Design the piston of a hydropneumatic counterbalance, which pulls its rod inward.

Neighbours:
- Barrel: ground steel bore of 60 mm.
- Rod: 30 mm diameter. It ends in a thread M22 x 1.5, 36 mm long with its 5 mm relief, behind a flat shoulder. An O-ring in the rod seals between 4 and 10 mm in front of that shoulder.
- Cylinder head: it has a 44 mm bore in its inner end. At the end of the normal stroke this end is 20 mm in front of the rod's shoulder. Past the normal stroke, while the robot's end buffers are squeezed, the piston may run up to it, but nothing of full diameter may strike it.

Loads and duty: oil on the rod's side at up to 233 bar at rest, about 280 bar in fast strokes (324 bar at 55 °C) and 350 bar at most; air behind. Stroke 268 mm, several times a minute, over two shifts. The piston is screwed on with thread lock, and has to be tightened from behind.

The piston slides on a steel bore all day, so it is turned from continuously cast ductile iron, which runs on steel without a separate wear ring. Its skirt is 59.9 mm in diameter and 20 mm long. A groove 8 mm wide with a 50 mm floor holds a 50 x 60 x 7 u-cup.

The rod needs more length than the skirt gives. A 40 mm hub therefore carries on to 50 mm overall. It fits the head's 44 mm bore with 2 mm all round, so past the normal stroke the hub slips in while the skirt stays clear.

The thread takes 36 mm. At 350 bar it carries 74 kN on the 31 mm that engage, about 70 MPa of shear over half the thread's cylinder. In front of it, 14 mm of 30 mm bore covers the rod's O-ring, which keeps the thread dry. Two 6 mm holes in the back, 38 mm apart, take a pin spanner.

The part in FreeCAD (millimetres):

```python
"""Piston. z = 0 is its back, on the air's side; the rod's shoulder meets it at z = 36, and the head lies toward +z."""

import math
import FreeCAD as App
import Part
from FreeCAD import Vector

LEAD_IN = 0.8
BARREL_BORE = 60
ROD_D = 30
ROD_M = 22
PISTON_L = 50
PISTON_THREAD_L = 36
SEAL_T = 5
SEAL_GROOVE = 8
PISTON_SKIRT, PISTON_HUB = 20, 40  # the hub runs into the head's 44 mm bore, and the skirt stays clear of the head with the robot's end buffers flat
PISTON_PIN_HOLES = (38, 6)


def spun(profile):
    """A solid of revolution about Z from corners (radius, height)."""
    points = [Vector(r, 0, z) for r, z in profile]
    face = Part.Face(Part.makePolygon(points + points[:1]))
    return face.revolve(Vector(0, 0, 0), Vector(0, 0, 1), 360)


PISTON_GROOVE = (PISTON_SKIRT - SEAL_GROOVE) / 2

edge = 1
skirt_r = (BARREL_BORE - 0.1) / 2
hub_r = PISTON_HUB / 2
floor_r = BARREL_BORE / 2 - SEAL_T
thread_r = ROD_M / 2
rod_r = ROD_D / 2

outside = [
    (skirt_r - edge, 0),
    (skirt_r, edge),
    (skirt_r, PISTON_GROOVE),
    (floor_r, PISTON_GROOVE),
    (floor_r, PISTON_GROOVE + SEAL_GROOVE),
    (skirt_r, PISTON_GROOVE + SEAL_GROOVE),
    (skirt_r, PISTON_SKIRT - edge),
    (skirt_r - edge, PISTON_SKIRT),
    (hub_r, PISTON_SKIRT),
    (hub_r, PISTON_L - edge),
    (hub_r - edge, PISTON_L),
]
inside = [
    (thread_r + LEAD_IN, 0),
    (thread_r, LEAD_IN),
    (thread_r, PISTON_THREAD_L - LEAD_IN),
    (thread_r + LEAD_IN, PISTON_THREAD_L),
    (rod_r, PISTON_THREAD_L),
    (rod_r, PISTON_L - LEAD_IN),
    (rod_r + LEAD_IN, PISTON_L),
]
piston = spun(outside + inside[::-1])

# pin holes
pcd, d = PISTON_PIN_HOLES
depth = 6
point = 118  # the drill's angle
tip = d / 2 / math.tan(math.radians(point / 2))
drill = spun([(0, 0), (d / 2, 0), (d / 2, depth), (0, depth + tip)])
for x in (pcd / 2, -pcd / 2):
    piston = piston.cut(drill.translated(Vector(x, 0, 0)))

result = piston
Part.show(result)
```
